Cross-beam at one end of a pallet shuttle's lift. It raises two lift plates and, at the bottom of its 70 mm stroke, presses a wheel carriage down.

- Datum: centreline, and height above the rail with the yoke fully up.
- Driven by two vertical racks centred at y = ±152.5, z 106. These alone must set its level.
- Guided by two rail carriages at y = ±205, z 118, each with four M5 threads on 32 x 36.
- On the front yoke, a 10 mm pin pressed in at y = -174, z 135 points inward and shows its height to three switches on the end wall.
- Contact faces on the inner side, y = 344 to 384: at z 177, 3.8 kN each downward with a pallet; at z 125, 4.9 kN each upward from the carriage at y = 353.
- Deck underside at z 156 inside y = ±222; the yoke can overrun 2 upward.
- A Ø25 axle crosses its plane at y = 292. With the yoke 40 down, the axle is at z 71; from there both sink together.
- Side walls at y = ±394; axle caps on them, z 41 to 74, reach in to y = ±386.
- 600 a year.

The axle decides the outline. The deep middle part stops at y = 276, 3.6 mm short of it, and slender arms pass over the top with 3.5 mm to spare. The middle runs from z 66 to 152, which leaves 2 mm under the deck at full overrun, and 1.7 at the deck's edge, where the R30 toward the arms has begun to rise.

I laser-cut it from 20 mm S355 and finish its holes in one set-up, except the racks' dowel holes, which are finished through both pieces at assembly. Each arm is 45 deep, with R16 at its lower root. Bending there is 4,900 x 77 / 6,750 = 56 MPa upward and about 50 downward. The carriage presses 26 mm inward of the plate's middle plane, which also twists the arm: 4,900 x 26 / 4,540 = 28 MPa of shear, at most 74 MPa together with the bending. So the load reverses but stays modest.

The racks get 6 mm dowels and M8 screws. The rail carriages must not fight them over level, so their holes are 8.4 for 8 mm spacer sleeves: the yoke floats 0.2 each way while the rails still keep it upright. The contact faces sit on separate blocks, welded on, which keeps the yoke a flat plate.

The part in build123d (millimetres):

```python
"""Yoke, drawn flat: x is the brief's y, y is its height z, and z counts outward from the inner face."""

import math
from build123d import *

CLEAR = {3: 3.4, 4: 4.5, 5: 5.5, 6: 6.6, 8: 9, 10: 11, 12: 13.5}
DOWEL_GRIP = 0.02
WALL_TOP = 137
TIE_TOP = 83
PAD_TOP = TIE_TOP + 2
MODULE = 2.5
PINION_TEETH = 17
IDLER_TEETH = 40
GEAR_P = math.pi * MODULE
GEAR_Z = 71
PINION_R, IDLER_Y = MODULE * PINION_TEETH / 2, MODULE * IDLER_TEETH / 2
PINION_Y = 2 * IDLER_Y + PINION_R
LIFT = 40
RACK_HOLES = 12.5
RACK_SCREWS = 56
RACK_DOWELS = 24
RACK_Y, RACK_Z = PINION_Y + PINION_R, GEAR_Z + 4.5 * GEAR_P
RAIL_Y = 205
BLOCK_Z = 118
BLOCK_SCREWS = (32, 36)
YOKE_T = 20
YOKE_LOW = 66
YOKE_TOP = 152
YOKE_NECK = 276
YOKE_RAMP = (225, 265)  # where its top rises to the arms
FLOAT_D, FLOAT_PLAY, FLOAT_FLANGE = 8, 0.4, (12, 2)  # the yoke floats on sleeves, so that the racks level it without twisting the carriages
EAR_Y = 344
EAR_W = 40
EAR_LOW = PAD_TOP + LIFT
LIFT_SWITCH_Y = -174
FLAG_Z = 135
BEAM_LOW = WALL_TOP + LIFT
X, Y, Z = Vector(1, 0, 0), Vector(0, 1, 0), Vector(0, 0, 1)
UNDER = (Align.CENTER, Align.CENTER, Align.MAX)
SIDES = (-1, 1)


def at(x, y, z, axis=Z, x_dir=None):
    """A place whose z points along axis."""
    return Location(Plane((x, y, z), x_dir=x_dir or (Y if abs(axis.X) > 0.5 else X), z_dir=axis))


def grid(dx, dy, x=0, y=0):
    """The corners of a rectangle, or the ends of a line where dx or dy is 0."""
    return [(x + u, y + v) for u in sorted({-dx / 2, dx / 2}) for v in sorted({-dy / 2, dy / 2})]


def level(points, z, axis=Z):
    return [at(x, y, z, axis) for x, y in points]


def drill(places, d, depth):
    with Locations(*places):
        Cylinder(d / 2, depth, align=UNDER, mode=Mode.SUBTRACT)


def outline(*corners):
    """A flat outline from its corners: x, y and, if it has one, a radius."""
    with BuildSketch() as shape:
        with BuildLine():
            Polyline(*[corner[:2] for corner in corners], close=True)
        make_face()
        for x, y, radius in [corner for corner in corners if len(corner) == 3]:
            fillet(shape.vertices().sort_by_distance((x, y, 0))[0], radius)
    return shape.sketch


def mirrored(*corners):
    """The corners of a right half, followed by those of the left."""
    return corners + tuple((-corner[0], *corner[1:]) for corner in reversed(corners))


tip, low, high = EAR_Y + EAR_W, EAR_LOW + 2, BEAM_LOW - 5
with BuildPart() as yoke:
    extrude(outline(*mirrored((YOKE_NECK, YOKE_LOW, 10), (YOKE_NECK, low, 16), (tip, low, 3), (tip, high, 3), (YOKE_RAMP[1], high, 20),
                              (YOKE_RAMP[0], YOKE_TOP, 30))), amount=YOKE_T, dir=Z)
    drill([at(LIFT_SWITCH_Y, FLAG_Z, YOKE_T)], 10 - DOWEL_GRIP, YOKE_T)
    for side in SIDES:
        sleeves = level(grid(*BLOCK_SCREWS, side * RAIL_Y, BLOCK_Z), YOKE_T)
        drill(sleeves, FLOAT_D + FLOAT_PLAY, YOKE_T)
        drill(sleeves, FLOAT_FLANGE[0] + 1, FLOAT_FLANGE[1] + 0.1)
        drill(level(grid(0, RACK_SCREWS, side * (RACK_Y + RACK_HOLES), RACK_Z), YOKE_T), CLEAR[8], YOKE_T)
        drill(level(grid(0, RACK_DOWELS, side * (RACK_Y + RACK_HOLES), RACK_Z), YOKE_T), 6 - DOWEL_GRIP, YOKE_T)

result = yoke.part
```
